Under a machine's deck, a ball screw runs between a chip tray and a partition. Coolant splashes there, and the screw needs a guard from below and from the tray's side.

Measure along the screw from the tray's end face, and down from the deck's underside:
- The partition is at 343. The screw's axis is 49 down.
- Bearing blocks, nut and motor mount reach 44 to each side of the axis and 93 down. The first block begins at 6.
- The foam seal round the motor mount begins at 336, and reaches 51 to each side of the axis and 100 down.
- Four welded tabs with M6 threads are ready, at 88 and 288 along and 19.5 down. Their outer faces are 66 either side of the axis.
- With the carriage at home, the nut's grease nipple points straight down at 177. It is greased weekly, with the guard in place.

Whatever gets in must run out again. The guard comes off from below for service. It carries only its own weight. Quantity: 400 a year.

The guard is a trough of 1.5 mm DC01 sheet, laser-cut and bent, since it carries nothing but itself. It is painted, as bare DC01 would rust in the coolant.

Its sides are 132 mm apart inside, so they lie on the outer faces of the four tabs and bolt on from the outside. The walls are 98 mm high and stop 1 mm under the deck. That puts the floor's upper face 97.5 down, 4.5 mm below the lowest part of the drive.

It is 334 mm long, starting 2 mm from the tray and ending at 336, where the foam seal begins. The seal reaches 1 mm lower than the guard, so a longer floor would run into it. The end toward the tray is folded up, as the splashes come from there. The end toward the partition stays open. The folded end stops 3 mm short of each side wall, so the corners need no welding.

One 24 mm hole in the floor lies under the nipple's home position. The grease gun goes in through it, and coolant drains out.

The model, in FreeCAD:

```python
"""Screw guard. A trough from the chip tray to the partition that keeps splashes off the ball screw; the nut is greased through its drain hole.

The origin is at the folded end, on the floor's underside below the screw's axis: 2 along from the tray's end face and 99 down from the deck's underside.
x runs toward the partition, and z up. The constants are places in the machine, where the tray's end face is at x = 502 and the deck's underside at z = 653.
"""

import FreeCAD as App
import Part
from FreeCAD import Vector

DECK_Z = 665
DECK_T = 12
UNDER_DECK = DECK_Z - DECK_T
THIN_SHEET = 1.5
TAB_HOLE = 19.5
FEED_HOME = 36
NUT_BRACKET_T = 25
NUT_SEAT = -10
GUARD_X, GUARD_L, GUARD_W, GUARD_H, GUARD_TAB_XS, GREASE_HOLE = 504, 334, 132, 98, (590, 790), 24
GUARD_Z = UNDER_DECK - 1 - GUARD_H
REDUCER_X = 714
HOUSING_T = 31
CLEAR = {4: 4.5, 5: 5.5, 6: 6.6, 8: 9, 10: 11, 12: 13.5}
EPS = 0.01


def trough(w, z, r):
    """A block as long as the guard, w to each side, with its two lower long edges rounded."""
    box = Part.makeBox(GUARD_L, 2 * w, GUARD_H, Vector(0, -w, z))
    edges = [e for e in box.Edges
             if abs(e.CenterOfMass.z - z) < EPS and abs(e.CenterOfMass.y) > w - EPS]
    return box.makeFillet(r, edges)


def end_wall(length, w, x, r):
    """A block w to each side, with its lower edge at x rounded; it starts as high as it starts inward."""
    box = Part.makeBox(length, 2 * w, GUARD_H, Vector(x, -w, x))
    edges = [e for e in box.Edges
             if abs(e.CenterOfMass.x - x) < EPS and abs(e.CenterOfMass.z - x) < EPS]
    return box.makeFillet(r, edges)


NUT_X = REDUCER_X - HOUSING_T - NUT_BRACKET_T
NUT_NIPPLE_Z = -5

t, w = THIN_SHEET, GUARD_W / 2 + THIN_SHEET
knee = 3 * t

# Floor and sides, cut back at the end to make room for the end wall's bend
guard = trough(w, 0, 2 * t).cut(trough(w - t, t, t))
guard = guard.cut(Part.makeBox(knee, 2 * w, knee, Vector(0, -w, 0)))

# End wall, bent up from the floor
end = end_wall(knee, w - knee, 0, 2 * t).cut(end_wall(knee, w - knee, t, t))
guard = guard.fuse(end).removeSplitter()

# Tab holes through both sides, and the grease hole in the floor
holes = [
    Part.makeCylinder(CLEAR[6] / 2, 2 * w, Vector(x - GUARD_X, -w, UNDER_DECK - TAB_HOLE - GUARD_Z), Vector(0, 1, 0))
    for x in GUARD_TAB_XS
]
grease_x = NUT_X + NUT_SEAT + NUT_NIPPLE_Z + FEED_HOME - GUARD_X
holes.append(Part.makeCylinder(GREASE_HOLE / 2, t, Vector(grease_x, 0, 0)))

result = guard.cut(holes)
Part.show(result)
```
